A cable conduit arches over a robot's first motor and drops beside it into the column. Its end must be held upright there, or it will whip as the robot moves. Please design the support, 400 a year.

Measure from the column's vertical axis and the robot's mounting face. The motor stands on a machined face at z 222 and fills the space out to x 95. The same face has two M8 threads at x 111, y −22 and −42. The conduit's axis is vertical at x 150, y 54. Its bought holder has a flat base, 40 mm wide and 30 mm high, which lies in the plane y 14 and faces −y; one M8 screw passes through its centre at z 415.

Allow 100 N at the holder in any direction. The place is open to coolant.

The threads lie in a level face and the holder needs an upright one, so an L from one plate answers the brief: a foot at z 222 and a leg rising to z 430, level with the top of the holder.

The leg is tall, so thickness counts. The plate is 6 mm S235, 65 mm wide. 100 N at the conduit has a lever of up to 205 mm on the nearer screw hole, where 56 mm of width is left: 20 500 / 336 = 61 MPa.

The plate starts at x 99, 4 mm clear of the motor, and ends at x 164. The foot points away from the conduit, toward −y, so both its screws are reached straight from above after the conduit is in place. The holder's hole goes right through the leg, for a screw and nut.

It is laser-cut, bent once with an 8 mm inside radius, tumbled to take off the edges and powder-coated.

The model, in FreeCAD:

```python
"""Conduit bracket."""

import math

import FreeCAD as App
import Part
from FreeCAD import Vector

CLEAR = {3: 3.4, 4: 4.5, 5: 5.5, 6: 6.6, 8: 9, 10: 11, 12: 13.5, 14: 15.5, 16: 17.5, 20: 22}
MOTOR_GAP = 76
A1_SEAT = 146
CARRIER_T = 6
BRACKET_HOLES = [(111, -22), (111, -42)]
HOSE_END = (150, 54, 400)  # the conduit's end, level with the bottom of its holder


def facing(origin, normal, x=(1, 0, 0)):
    """A plane whose normal points out of the metal."""
    x, normal = Vector(*x), Vector(*normal)
    return App.Placement(Vector(*origin), App.Rotation(x, normal.cross(x), normal, "ZXY"))


def holes(plane, points, d, depth, above=1):
    """Plain holes or flat-bottomed sinks."""
    normal = plane.Rotation.multVec(Vector(0, 0, 1))
    return [
        Part.makeCylinder(d / 2, depth + above, plane.multVec(Vector(x, y, -depth)), normal)
        for x, y in points
    ]


A1_MOTOR = facing((0, 0, A1_SEAT + MOTOR_GAP), (0, 0, 1))
CARRIER_BEND = 8
CLAMP_W = 30
CLAMP_HIGH = 40
BRACKET_X, BRACKET_TOE = (99, 164), -54
BRACKET_CLAMP = facing((HOSE_END[0], HOSE_END[1] - CLAMP_HIGH, HOSE_END[2] + CLAMP_W / 2), (0, 1, 0), (0, 0, 1))

t, r, foot = CARRIER_T, CARRIER_BEND, A1_MOTOR.Base.z
front, top = BRACKET_CLAMP.Base.y, BRACKET_CLAMP.Base.z + CLAMP_W / 2


def at(y, z):
    return Vector(BRACKET_X[0], y, z)


# both bends share one centre
bend_y, bend_z = front - t - r, foot + t + r
inner = r * math.sqrt(0.5)
outer = (r + t) * math.sqrt(0.5)
profile = Part.Wire([
    Part.makeLine(at(BRACKET_TOE, foot), at(bend_y, foot)),
    Part.Arc(at(bend_y, foot), at(bend_y + outer, bend_z - outer), at(front, bend_z)).toShape(),
    Part.makeLine(at(front, bend_z), at(front, top)),
    Part.makeLine(at(front, top), at(front - t, top)),
    Part.makeLine(at(front - t, top), at(front - t, bend_z)),
    Part.Arc(at(front - t, bend_z), at(bend_y + inner, bend_z - inner), at(bend_y, foot + t)).toShape(),
    Part.makeLine(at(bend_y, foot + t), at(BRACKET_TOE, foot + t)),
    Part.makeLine(at(BRACKET_TOE, foot + t), at(BRACKET_TOE, foot)),
])
bracket = Part.Face(profile).extrude(Vector(BRACKET_X[1] - BRACKET_X[0], 0, 0))
bracket = bracket.cut(holes(A1_MOTOR, BRACKET_HOLES, CLEAR[8], 1, t + 1))
bracket = bracket.cut(holes(BRACKET_CLAMP, [(0, 0)], CLEAR[8], t + 1))

result = bracket
Part.show(result)
```
